Please design the seat for one motor at the tip of a multirotor's arm. Origin on the motor's axis, x towards the body.

The motor is 42.5 mm across. It has four M3 threads on a 25 mm circle at 45 degrees, and a 9 mm bearing opening in the middle. Four air inlets, 10 x 5, lie at radius 13.5, on the x and y axes. Three 2.6 mm leads leave by the inlet towards the body. Their 5 mm plugs must pass one at a time beside the other two leads, through a grommet with a 0.8 mm wall.

The arm is a tube 20 wide that starts at x 20, with M3 threads at x 26 and 37 on its middle line. Two 6 mm posts with M3 threads at (-20.7, ±14) tie your plate to a second motor's plate, on the arm's other face 50 mm away.

Thrust is 17 N and torque 0.4 N m, 0.7 at peak, at up to 7,000 rpm. Outdoors, dry. Eight per aircraft: 1,200 a year.

Everything here is a flat hole pattern, so the plate is laser cut from 2.5 mm 6061-T6 and anodised. The arm holds it on one side of the motor. On the other side the posts tie it to the second plate, and as a frame the two bend less than each would alone.

A disc of 29.5 radius carries the motor. It reaches 1.5 mm beyond the posts, whose outer sides lie at radius 28. A neck 36 wide runs along the tube to x 43, past both screws, and ends in ears 50 across.

The lead slot is 7.4 x 13. Lined with the grommet it opens 5.8 x 11.4, enough for one 5 mm plug beside two leads (5 + 2 x 2.6 = 10.2). Three slots of 10 x 5 keep the other air inlets open, and a 10 mm hole clears the bearing opening. All screws have 3.4 mm holes.

The part in CadQuery (millimetres):

```python
"""Motor plate."""

import math
import cadquery as cq

CLEAR = {2: 2.4, 2.5: 2.9, 3: 3.4, 4: 4.5}  # clearance holes
INSERT_SCREWS = (26, 37)
POD_R, POD_NECK, POD_EARS, POD_EAR_SPAN = 29.5, 36, (30, 43), 50
POD_LEAD_SLOT = (14, 7.4, 13)
POD_SHAFT_HOLE = 10
POST_R = 25
POST_ANGLE = 34
SHEET = 2.5
CORNER_R = 2
MOTOR_PCD = 25
MOTOR_INLET = (13.5, 5, 10)  # four air inlets in the base: radius, width, length


def polar(r, angle, origin=(0, 0)):
    return (origin[0] + r * math.cos(math.radians(angle)), origin[1] + r * math.sin(math.radians(angle)))


TIP_POSTS = [polar(POST_R, 180 + side * POST_ANGLE) for side in (-1, 1)]
MOTOR_SCREWS = [polar(MOTOR_PCD / 2, 45 + 90 * k) for k in range(4)]

neck = cq.Workplane("XY").box(POD_EARS[1], POD_NECK, SHEET, centered=(False, True, False))
ears = (
    cq.Workplane("XY", origin=(POD_EARS[0], 0, 0))
    .box(POD_EARS[1] - POD_EARS[0], POD_EAR_SPAN, SHEET, centered=(False, True, False))
)
plate = (
    cq.Workplane("XY")
    .circle(POD_R)
    .extrude(SHEET)
    .union(neck)
    .union(ears)
    .edges("|Z and (>X or (not <X))")
    .edges("|Z")
    .fillet(CORNER_R)
)

shaft_hole = cq.Workplane("XY").circle(POD_SHAFT_HOLE / 2).extrude(SHEET)
lead_slot = (
    cq.Workplane("XY")
    .center(POD_LEAD_SLOT[0], 0)
    .slot2D(POD_LEAD_SLOT[2], POD_LEAD_SLOT[1], 90)
    .extrude(SHEET)
)
# open the motor's other three inlets
inlets = (
    cq.Workplane("XY")
    .polarArray(MOTOR_INLET[0], 90, 180, 3)
    .slot2D(MOTOR_INLET[2], MOTOR_INLET[1], 90)
    .extrude(SHEET)
)
screws = (
    cq.Workplane("XY")
    .pushPoints([*MOTOR_SCREWS, *TIP_POSTS, *[(x, 0) for x in INSERT_SCREWS]])
    .circle(CLEAR[3] / 2)
    .extrude(SHEET)
)

result = plate.cut(shaft_hole).cut(lead_slot).cut(inlets).cut(screws)
```
